We need the vibrating top of an oud, made as two halves joined on the centreline; this is one half, and it should serve for both sides. Datum: the tail end of the centreline.

The bowl's rim runs square out to 65 mm, through arcs of 105 mm (65 degrees), 235 mm (25 degrees) and 430 mm (47 degrees), to 29 mm from the centreline at 490 mm. The outer 1 mm of the rim belongs to an edging. Braces cross underneath at 90, 130, 178, 245, 355 and 405 mm, each up to 6 mm wide. One more, at 300 mm, starts 58 mm from the centreline. A pickguard covers 127 to 183 mm, out to 75 mm.

A bridge at 110 mm presses down with 75 N, mostly carried by the two nearest braces. The bowl's air must sound through openings in the top. Indoor humidity of 40 to 60 %. 300 halves a year.

A top that has to radiate sound should be light, and stiff along the strings. I choose spruce, 2 mm thick, with the grain lengthwise. It is quartersawn, because that moves least in width with humidity. A quartersawn board is no wider than the log's radius, so a half of 181.5 mm is far easier to find than a full top.

The outline is the rim less 1 mm for the edging. The half is one flat thickness with through cuts only, so it can be routed from sanded board and turned over for the other side.

The openings avoid every brace. The main oval, 108 × 73 mm when both halves are joined, is centred at 300 mm. It clears the rows at 245 and 355 mm by about 16 mm and the short brace by 4 mm. A smaller oval, 48 × 33 mm, sits at 210 mm, 76 mm out, between the rows at 178 and 245 mm. Round curves leave no corners where the thin wood could start to split.

The model, in CadQuery:

```python
"""Soundboard half."""

from math import cos, radians, sin, tan
import cadquery as cq

BODY_L, HEEL_R = 490, 29
BOWL_ARCS = ((105, 65), (235, 25), (430, 47))  # radius and angle, from the tail on
TOP_T, BINDING_T = 2, 1
MAIN_HOLE, MAIN_AT = (78, 30), (0, 300)  # the two radii of an open oval
SIDE_HOLE, SIDE_AT = (34, 14), (76, 210)


def bowl_arcs(start, inset=0):
    """Middle and end points of the tangent bowl arcs, set off to their left by inset."""
    x, y = start
    heading = 0
    points = []
    for radius, angle in BOWL_ARCS:
        r = radius - inset
        cx, cy = x - r * sin(radians(heading)), y + r * cos(radians(heading))
        middle, heading = radians(heading + angle / 2), heading + angle
        x, y = cx + r * sin(radians(heading)), cy - r * cos(radians(heading))
        points.append(((cx + r * sin(middle), cy - r * cos(middle)), (x, y)))
    return points


def oval(flat, sharp, at):
    x, y = flat / 2, sharp * sin(radians(60))
    half_w, half_h = (flat + sharp) / 2, flat - (flat - sharp) * cos(radians(30))
    return (
        cq.Workplane("XY", origin=(*at, 0))
        .moveTo(x, -y)
        .threePointArc((half_w, 0), (x, y))
        .threePointArc((0, half_h), (-x, y))
        .threePointArc((-half_w, 0), (-x, -y))
        .threePointArc((0, -half_h), (x, -y))
        .close()
        .extrude(TOP_T)
    )


SHOULDER_ANGLE = radians(sum(angle for _, angle in BOWL_ARCS))
BELLY_X, BELLY_Y = bowl_arcs((0, 0))[-1][1]
TAIL_FLAT = HEEL_R - BELLY_X - (BODY_L - BELLY_Y) / tan(SHOULDER_ANGLE)

outline = cq.Workplane("XY").moveTo(0, BINDING_T).lineTo(TAIL_FLAT, BINDING_T)
for middle, end in bowl_arcs((TAIL_FLAT, BINDING_T), BINDING_T):
    outline = outline.threePointArc(middle, end)

half = (
    outline.lineTo(HEEL_R - BINDING_T / sin(SHOULDER_ANGLE), BODY_L)
    .lineTo(0, BODY_L)
    .close()
    .extrude(TOP_T)
)
for radii, at in ((MAIN_HOLE, MAIN_AT), (SIDE_HOLE, SIDE_AT)):
    half = half.cut(oval(*radii, at))

result = half
```
